Left side of a drawer box. Depths run back from the front panel's inner face, heights up from the box's lower edge.

- Inside, the drawer is 690.5 mm wide and 400 deep and must hold 25 litres. Height available: 200.
- The cabinet wall is 24.75 mm outward from this side's inner face; the runner needs 12.5 to 13 of that.
- Front panel: headed cam bolts at heights 44 and 108, a 6 mm dowel at 76.
- Back panel: 12 mm thick, depths 400 to 412, fixed at the same heights with 3.5 x 35 screws and a 6 mm dowel.
- Bottom: 3 mm sheet, underside at 20, reaching 5.5 mm past the inner face.
- Runner, below: 3.5 x 16 screws at depths 37, 197 and 357. With the drawer out, it is pulled down with 92 N at depth 391.
- 15,000 a year, indoors.

Runner and cabinet wall leave 11.75 to 12.25 mm, so this is 12 mm MDF, sawn, grooved, bored and sealed.

A height of 140 mm gives 117 mm above the bottom sheet: 690.5 x 400 x 117 mm is 32 litres. The groove is 6 mm deep, half the board, and 3.5 mm wide. The runner's pilots come up from below to 14.75 mm, which keeps 5.25 mm of board under the groove.

The cams enter from the outer face, 9.5 mm deep, so the inside stays smooth for clothes, and with the drawer shut they are out of sight. The back is screwed from outside as well, with countersunk heads that stay clear of the cabinet.

The side is 420 mm long, 8 mm more than the back needs. That puts the rear screws 14 mm from the end of the board, where it would otherwise split more easily. The top edges are rounded by 1 mm for hands.

The model, in FreeCAD:

```python
"""Drawer side left."""

import FreeCAD as App
import Part
from FreeCAD import Vector

THIN = 12
EDGE_R = 1
SET_BACK = 2
BOX_H = 140
BOX_D = 400
BOX_TAIL = 8
GROOVE_Z = 20
GROOVE_W = 3.5
GROOVE_DEEP = 6
BOX_DOWEL_Z = 76
RUNNER_HOLES = (35, 195, 355)
BOX_L = BOX_D + THIN + BOX_TAIL
GRID = 32
CAM_D, CAM_IN, CAM_DEEP = 15, 34, 9.5
CAM_RAMP_R = 5
BOLT_PASSAGE = 8
DOWEL_L, BOX_DOWEL_D = 30, 6
DOWEL_IN = 8
SPARE = 0.5
RUNNER_SCREW = (3.5, 16)
BOX_SCREW = (3.5, 35)
PILOT = 2.5
CLEARANCE = 0.2

BOX_FIX_Z = (BOX_DOWEL_Z - GRID, BOX_DOWEL_Z + GRID)
REAR_Y = BOX_D + THIN / 2

X = Vector(1, 0, 0)
Y = Vector(0, 1, 0)
Z = Vector(0, 0, 1)

# The inner face lies on x = 0, the outer face on x = -THIN
side = Part.makeBox(THIN, BOX_L, BOX_H, Vector(-THIN, 0, 0))
top_edges = [
    e for e in side.Edges
    if e.CenterOfMass.z > BOX_H - 0.1 and e.Length > THIN + 0.1
]
side = side.makeFillet(EDGE_R, top_edges)

groove = Part.makeBox(
    GROOVE_DEEP, BOX_L, GROOVE_W, Vector(-GROOVE_DEEP, 0, GROOVE_Z)
)

# Cam joints to the front
cams = [
    Part.makeCylinder(CAM_D / 2, CAM_DEEP, Vector(-THIN, CAM_IN, z), X)
    for z in BOX_FIX_Z
]
bolts = [
    Part.makeCylinder(
        BOLT_PASSAGE / 2, CAM_IN - CAM_RAMP_R, Vector(-THIN / 2, 0, z), Y
    )
    for z in BOX_FIX_Z
]

# Dowels to the front and the rear
front_dowel = Part.makeCylinder(
    BOX_DOWEL_D / 2, DOWEL_L - DOWEL_IN, Vector(-THIN / 2, 0, BOX_DOWEL_Z), Y
)
rear_dowel = Part.makeCylinder(
    BOX_DOWEL_D / 2, DOWEL_IN + 2 * SPARE, Vector(0, REAR_Y, BOX_DOWEL_Z), -X
)

# Pilot holes for the runner screws, from below
pilots = [
    Part.makeCylinder(
        PILOT / 2,
        RUNNER_SCREW[1] + SPARE,
        Vector(-THIN / 2, SET_BACK + y, -RUNNER_SCREW[0] / 2),
        Z,
    )
    for y in RUNNER_HOLES
]

# Countersunk screw holes to the rear, from the outer face
screws = []
for z in BOX_FIX_Z:
    start = Vector(-THIN, REAR_Y, z)
    screws.append(
        Part.makeCylinder((BOX_SCREW[0] + CLEARANCE) / 2, BOX_SCREW[1], start, X)
    )
    screws.append(Part.makeCone(BOX_SCREW[0], 0, BOX_SCREW[0], start, X))

for tool in [groove, *cams, *bolts, front_dowel, rear_dowel, *pilots, *screws]:
    side = side.cut(tool)

result = side.removeSplitter()
Part.show(result)
```
